Top section of a tower's front leg, upright, between a leaning lower leg and the deck of a ball thrower.

- Datum: the joint with the lower leg, which is 25 mm square there. Plates on the front and back faces bridge the joint, with 4.1 mm holes 12 and 40 mm above it.
- The deck lies 180 mm above the datum. Its screws go into a block 21 mm square and 24 mm high, which sits inside the post, flush with its top.
- A roller's fixed axle ends against the inner face, 172 mm up. An M5 screw comes through post and block into the axle from outside.
- A 3 mm plate on the outer face is held by that screw and by a 4.8 mm rivet at 129 mm.
- Fore-and-aft loads: 39 N at the deck in a shock, about 65 N at the axle from a squeezed ball.
- Quantity: two a year.

The post has to match a 25 mm square leg and take a 21 mm block inside. Square 6063-T6 tube with a 1.6 mm wall is 21.8 mm inside, so the block slides in with 0.8 mm to spare.

It is cut square, 180 mm long. All holes are on the middle of their faces and go through both walls, so one jig and one piece serve both sides: 4.1 mm at 12 and 40 mm, 4.9 mm at 129 mm, and 5.1 mm at 172 mm for the axle's screw. That screw passes the block, which by itself would stop the thin walls only once they had taken up its 0.8 mm of play. A 1.6 mm wall that spans 21.8 mm yields after about 0.1 mm, so the screw would dent the post. A 0.4 mm steel shim with a hole for the screw therefore goes in between the block and each of the two walls. The tube's inside varies a little, so the shims are picked until the block just slides in with them and less than 0.1 mm is left. One on each side also keeps the block in the middle, where the deck's screws meet it.

The weakest section is at the lowest splice holes. There the loads give 39 × 168 + 65 × 160 = 17,000 N mm. The section left by the holes has about 955 mm³, so the stress is 18 MPa.

The part in FreeCAD (millimetres):

```python
"""Front upper post."""

import FreeCAD as App
import Part
from FreeCAD import Vector

X = Vector(1, 0, 0)
Y = Vector(0, 1, 0)
RIVET_HOLE = {4: 4.1, 4.8: 4.9}
POST, POST_WALL = 25, 1.6
KNEE_Z, DECK_Z = 876, 1056
UPPER_POST_L = DECK_Z - KNEE_Z
SPLICE_RIVETS = (-40, -12, 12, 40)
TOP_Z = 1048
TOP_RIVET_Z = 1005


def hole(at, along, d, depth):
    return Part.makeCylinder(d / 2, depth, Vector(*at), along)


def square_tube(side, wall, length):
    inner = side - 2 * wall
    outside = Part.makeBox(side, side, length, Vector(-side / 2, -side / 2, 0))
    inside = Part.makeBox(inner, inner, length, Vector(-inner / 2, -inner / 2, 0))
    return outside.cut(inside)


def upper_post_holes(top):
    return ([hole((POST / 2, 0, z), -X, RIVET_HOLE[4], POST) for z in SPLICE_RIVETS if z > 0]
            + [hole((0, POST / 2, z - KNEE_Z), -Y, d, POST) for z, d in ((TOP_Z, top), (TOP_RIVET_Z, RIVET_HOLE[4.8]))])


FRONT_UPPER_POST_HOLES = upper_post_holes(5.1)  # for the axle's screw; shims fill the block's play there before it is tightened

post = square_tube(POST, POST_WALL, UPPER_POST_L)
for tool in FRONT_UPPER_POST_HOLES:
    post = post.cut(tool)

result = post
Part.show(result)
```
